- A cover that keeps loose loops of control leads in a vehicle's nose away from the drive unit swivelling behind it.
- Datum: centre line, front of the body, floor (x, y back, z up).
- Side rails: inner faces at x = ±218.3, with M4 threads at y = 115, z = 140 and 247.
- Shelf below: top at z = 104.8, rear edge at y = 130. Near the shelf's height the drive unit reaches forward to y = 144.
- Cable trunks run along one rail at x = −210, above z = 275, and must pass. The ledge above starts at z = 308.
- One 4 mm lead crosses at x = 0, z = 275, in a snap-in grip for a 10 mm hole.
- No load but the tug of a lead. 150 a year.

Nothing pushes on this wall, so it only has to be stiff enough not to rattle. Aluminium sheet of 1.52 mm, laser cut and folded, is enough and needs no paint.

It stands flush with the shelf's rear edge, which gives the leads all the room there is and keeps 14 mm from the drive unit. A 2 mm gap over the shelf saves fitting.

Side flanges fold forwards against the rails and take four M4 screws, driven from the nose side where a hand can reach. The flanges end at z = 262. Above that the sheet is only 396 mm wide, which leaves 20 mm beside each rail for the trunks. It is symmetrical, so the far side is open too.

The sheet is 435.7 mm wide over the flanges, and the space between the rails is 436.7 mm. Without this 1 mm of play, a fold or a weld that is half a millimetre out would make it jam or bow. The screws draw the flanges out to the rails.

The top edge, at z = 296, folds back to y = 143 and stiffens the sheet near the hole where the lead is gripped.

The part in build123d (millimetres):

```python
"""Nose partition. It shuts the loops of the ledge's leads in above the nose shelf, away from the drive unit."""

from build123d import *

THIN = 1.52
SKIN = 1.9
LIGHT = 3.04
FRAME = 4.76
CHEEK = 6.35
HEAVY = 7.94
BEND_R = {THIN: 2, SKIN: 2, LIGHT: 3.2, FRAME: 5, CHEEK: 8, HEAVY: 10}
CLEAR = {3: 3.4, 4: 4.5, 5: 5.5, 6: 6.6, 8: 9, 10: 11}  # ISO 273 clearance holes
WIDTH = 450
SIDE_X = WIDTH / 2
INNER_X = SIDE_X - SKIN
RAIL_X = INNER_X - FRAME  # the rails' inner faces
NOSE_SHELF_Y = 130
PARTITION_TOP, PARTITION_X, PARTITION_LIP_Y = 296, 198, 143  # it hangs between the rails, just over the nose shelf's rear edge; the trunks pass beside its top
PARTITION_FLANGE_Y, PARTITION_FLANGE_ZS, PARTITION_SCREWS = 106, (125, 262), [(115, 140), (115, 247)]
PARTITION_PLAY = 0.5  # at each side, between the welded rails
CORD_GRIP = (4, 10, 6, 13, 3)
CORD_GRIP_Z = 275
CASTOR_H = 100
UP = (0, 0, 1)
RIGHT = (1, 0, 0)
BACK = (0, 1, 0)


def facing(at, z, x=None):
    """A place whose z axis points along z."""
    return Plane(origin=at, x_dir=x, z_dir=z).location


def folded(points, t, plane, r=None):
    """The section of a folded sheet: points are the corners of its middle line."""
    points, r = [Vector(*p) for p in points], r or BEND_R[t]
    ways = [(b - a).normalized() for a, b in zip(points, points[1:])]
    normals = [Vector(-w.Y, w.X) for w in ways]
    shifts = [normals[0], *(a + b for a, b in zip(normals, normals[1:])), normals[-1]]
    left, right = ([p + s * side * t / 2 for p, s in zip(points, shifts)] for side in (1, -1))
    with BuildSketch(plane) as sketch:
        with BuildLine():
            Polyline(*left, *right[::-1], close=True)
        make_face()
        for k, (a, b) in enumerate(zip(ways, ways[1:]), 1):
            inside, outside = (left[k], right[k]) if a.cross(b).Z > 0 else (right[k], left[k])
            fillet(sketch.vertices().sort_by_distance(inside)[0], r)
            fillet(sketch.vertices().sort_by_distance(outside)[0], r + t)
    return sketch.sketch


x, y, z, low = RAIL_X - PARTITION_PLAY - THIN / 2, NOSE_SHELF_Y - THIN / 2, PARTITION_TOP - THIN / 2, CASTOR_H + FRAME + 2
with BuildPart() as partition:
    extrude(folded([(-x, PARTITION_FLANGE_Y), (-x, y), (x, y), (x, PARTITION_FLANGE_Y)], THIN, Plane.XY.offset(PARTITION_FLANGE_ZS[0])), PARTITION_FLANGE_ZS[1] - PARTITION_FLANGE_ZS[0], UP)
    extrude(folded([(y, low), (y, z), (PARTITION_LIP_Y, z)], THIN, Plane.YZ), PARTITION_X, both=True)
    with Locations(*[facing((0, *at), RIGHT) for at in PARTITION_SCREWS]):
        Hole(CLEAR[4] / 2)
    with Locations(facing((0, y, CORD_GRIP_Z), BACK)):
        Hole(CORD_GRIP[1] / 2)

result = partition.part
```
